- Takes the 200 V plug on top of a servo motor and seals its way in.
- Datum: a point on the frame's flat, which ends at y 9.8 and rounds off between x 11.7 and 13.2. Height limit 8 mm.
- Frame: M1.6 holes at (-10.3, 6.9) and (10.3, -6.9); window 10.8 × 5 mm at (-1.5, 4.1), through a wall 3.6 to 5 mm thick at the contacts' legs. Once the part is on, resin poured from inside fills the window and the room round the earth contact.
- Contacts: x ±1.5 and ±4.5, in rows at y -5 and 1; 0.4 mm thick, tips at z 6.4. Three run down the window at y 2.6 to 3.8, then turn rearward as pins.
- The contact at (4.5, 1) is earth, already screwed to the frame; its tip is at z 6.7, so that it makes first. Its screw head at (7.7, 2.6) is 4.7 mm across and 1 mm high.
- Plug: needs a chamber 12.9 × 4.1 mm round each row, floor at z 2.4, keyways 1.4 mm wide at x ±3. It screws into nuts 2.6 × 2.5 mm at the two free corners and may pull with 50 N.
- 30,000 a year.

Seven contacts and two nuts must sit tight and sealed, so I mould the plastic over them. PBT with 30% glass is stiff, and its V0 grade is flame-retardant. The pins that point rearward would lock the part in the tool; one slide from that side holds them and frees them.

The plate is 24.6 × 18.6 × 2.5 mm, as thick as the nuts are long. One end reaches 0.6 mm past the flat, over the frame's rounded edge. The two mounting screws are countersunk on the other diagonal. A shroud 7 mm high covers the live tips by 0.6 mm and leaves about 0.9 mm of wall beside the chambers.

Below the plate a tongue, 10.5 × 2.9 × 3 mm, goes into the window. It puts about 0.9 mm of plastic between the three live legs and the window's near edge. The wall goes on 0.6 to 2 mm below the tongue. There the legs are bare, 1 mm from the earthed frame, until the resin covers them, so the motor mustn't be powered before the resin has set.

Earth isn't moulded in, because the socket is lowered over it. It gets a slot of 1 × 3 mm, and a recess 5.2 mm wide and 1.2 mm deep clears its screw head by 0.2 mm. The slot is open to the window, so moulding alone doesn't seal the way in: the plate is bedded in sealant on the flat, and the resin closes the slot. The slot leaves 0.3 mm free all round the contact, so until the resin has set, a dummy plug with a soft face, slit for the contact, must press on the chamber's floor. Otherwise resin runs through and can coat the earth contact, and the motor loses its earth.

The part in CadQuery (millimetres):

```python
"""Power socket. Moulded over its blades and nuts. Origin: the middle of its plate's underside."""

from math import sqrt

import cadquery as cq

SIZE = 60
AXIS_Z = SIZE / 2
LEAD_IN = 0.3
MOULD_DRAFT = 1
SHEETS, SHEET_T = 70, 0.35
STACK, STACK_AT = SHEETS * SHEET_T, 12.8
STACK_END = STACK_AT + STACK
OUTER_CHEEK = (25.3, 3, 2.2, 4)
RING_AT = STACK_END + OUTER_CHEEK[3]
RING_T = 1
PHASE_R = 25.3
POWER_XY, PLATE, PLATE_R = (7.2, 36.7), (24.6, 18.6, 2.5), 1
POWER_CORNERS = (20.6, 13.8)  # on one diagonal the socket's screws, on the other the nuts for its plug's
POWER_SINK = 0.3
POWER_NUT = (1.6, 2.6, PLATE[2])
SHROUD, SHROUD_Y, SHROUD_R = (14.7, 12.7, 7), -1.75, 0.8
CHAMBER, CHAMBER_FLOOR, ROWS = (12.9, 4.1), 2.4, (-5, 1)
KEYWAY, KEYWAY_X = (1.4, 0.7), 3
BLADE_PITCH, BLADE_T, BLADE_W, BLADE_TOP = 3, 0.4, 2.4, 6.4
BARB_W, BARB = 3.2, (0.9, 2)
LEG_W, SOLDER_PIN_W, SOLDER_PIN_OUT = 1.2, 0.7, 0.3  # each phase blade runs on as a leg and a solder pin
WINDOW_XY = (-1.5, 4.1)
TONGUE, TONGUE_Y = (10.5, 2.9, 3), 3.15  # sheathes the phases in the upper part of the frame's window
EARTH_XY = (7.7, 2.6)
EARTH_SLOT, EARTH_RECESS = (1, 3), (5.2, 1.2)
ON_FLOOR = (True, True, False)
POWER_SCREWS, POWER_NUTS = ([(s * POWER_CORNERS[0] / 2, s * way * POWER_CORNERS[1] / 2) for s in (-1, 1)] for way in (-1, 1))
BLADE_POINTS = [((k - 1.5) * BLADE_PITCH, y) for y in ROWS for k in range(4)]  # four spares, U, V, W, earth
PHASE_POINTS = [(-POWER_XY[0] - x, sqrt(PHASE_R ** 2 - (POWER_XY[0] + x) ** 2)) for x, y in BLADE_POINTS[4:7]]


def blade_corners(phase=None):
    """Across, up: the barb that the plastic grips and the blade with its lead-in. A phase's barb runs on into a leg and a solder pin."""
    barb = [(BARB_W / 2, BARB[0]), (BARB_W / 2, BARB[1])]
    side = [(BLADE_W / 2, BARB[1]), (BLADE_W / 2, BLADE_TOP - 0.5), (BLADE_W / 2 - LEAD_IN, BLADE_TOP)]
    front = [(-u, v) for u, v in reversed(barb + side)]
    if phase is None:
        return barb + side + front
    leg, tip, c = BARB_W / 2 + LEG_W, RING_AT + RING_T + SOLDER_PIN_OUT - POWER_XY[1] - ROWS[1], LEAD_IN / 2
    low, high = (AXIS_Z + PHASE_POINTS[phase][1] - SIZE + s * SOLDER_PIN_W / 2 for s in (-1, 1))
    pin = [(leg, low), (tip - 2 * c, low), (tip, low + c), (tip, high - c), (tip - 2 * c, high), (leg + LEAD_IN, high), (leg, high + LEAD_IN)]
    return [barb[0], (BARB_W / 2, low + LEG_W), *pin, (leg, BARB[1]), *side, *front]


def make_blade(point, phase=None):
    x, y = point
    return (
        cq.Workplane("YZ", origin=(x - BLADE_T / 2, y, 0))
        .polyline(blade_corners(phase))
        .close()
        .extrude(BLADE_T)
    )


EARTH_BLADE_XY = tuple(a - b for a, b in zip(BLADE_POINTS[7], EARTH_XY))


def earth_room():
    """The socket's slot for the earth blade, and its recess over the screw's head."""
    slot = cq.Workplane("XY", origin=(*BLADE_POINTS[7], 0)).box(*EARTH_SLOT, CHAMBER_FLOOR, centered=ON_FLOOR)
    recess = cq.Workplane("XY", origin=(*EARTH_XY, 0)).circle(EARTH_RECESS[0] / 2).extrude(EARTH_RECESS[1])
    way_in = cq.Workplane("XY", origin=(BLADE_POINTS[7][0] - EARTH_SLOT[0] / 2, EARTH_XY[1], 0)).box(
        EARTH_SLOT[0] / 2 - EARTH_BLADE_XY[0], *EARTH_RECESS, centered=(False, True, False)
    )
    return recess.union(way_in).union(slot)


def tongue():
    """Reaches down into the frame's window, but not through it."""
    return (
        cq.Workplane("XY", origin=(WINDOW_XY[0], TONGUE_Y, 0))
        .slot2D(*TONGUE[:2])
        .extrude(-TONGUE[2], taper=MOULD_DRAFT)
        .faces("<Z")
        .edges()
        .chamfer(LEAD_IN)
    )


def rounded_rect(width, height, radius):
    return cq.Sketch().rect(width, height).vertices().fillet(radius)


part = (
    cq.Workplane("XY")
    .placeSketch(rounded_rect(*PLATE[:2], PLATE_R))
    .extrude(PLATE[2], taper=MOULD_DRAFT)
    .faces(">Z")
    .edges()
    .fillet(0.3)
)
shroud = (
    cq.Workplane("XY", origin=(0, SHROUD_Y, PLATE[2]))
    .placeSketch(rounded_rect(*SHROUD[:2], SHROUD_R))
    .extrude(SHROUD[2] - PLATE[2], taper=MOULD_DRAFT / 2)
)
part = part.union(shroud)

for y in ROWS:
    chamber = (
        cq.Workplane("XY", origin=(0, y, SHROUD[2]))
        .placeSketch(rounded_rect(*CHAMBER, 0.4))
        .extrude(CHAMBER_FLOOR - SHROUD[2], taper=MOULD_DRAFT / 2)
    )
    part = part.cut(chamber)
    for s in (-1, 1):
        keyway = (
            cq.Workplane("XY", origin=(s * KEYWAY_X, y + CHAMBER[1] / 2, SHROUD[2]))
            .rect(KEYWAY[0], 2 * KEYWAY[1])
            .extrude(CHAMBER_FLOOR - SHROUD[2], taper=MOULD_DRAFT / 2)
        )
        part = part.cut(keyway)

part = part.union(tongue()).cut(earth_room())

plate_top = cq.Workplane("XY", origin=(0, 0, PLATE[2]))
screw_seat = cq.Workplane("XY", origin=(0, 0, PLATE[2] - POWER_SINK))
part = (
    part.copyWorkplane(plate_top)
    .pushPoints(POWER_SCREWS)
    .circle(3 / 2)
    .cutBlind(-POWER_SINK)
    .copyWorkplane(screw_seat)
    .pushPoints(POWER_SCREWS)
    .cskHole(1.8, 3, 90)
    .copyWorkplane(plate_top)
    .pushPoints(POWER_NUTS)
    .hole(POWER_NUT[1])
)

for point, phase in zip(BLADE_POINTS[:7], [None] * 4 + [0, 1, 2]):
    part = part.cut(make_blade(point, phase))

result = part
```
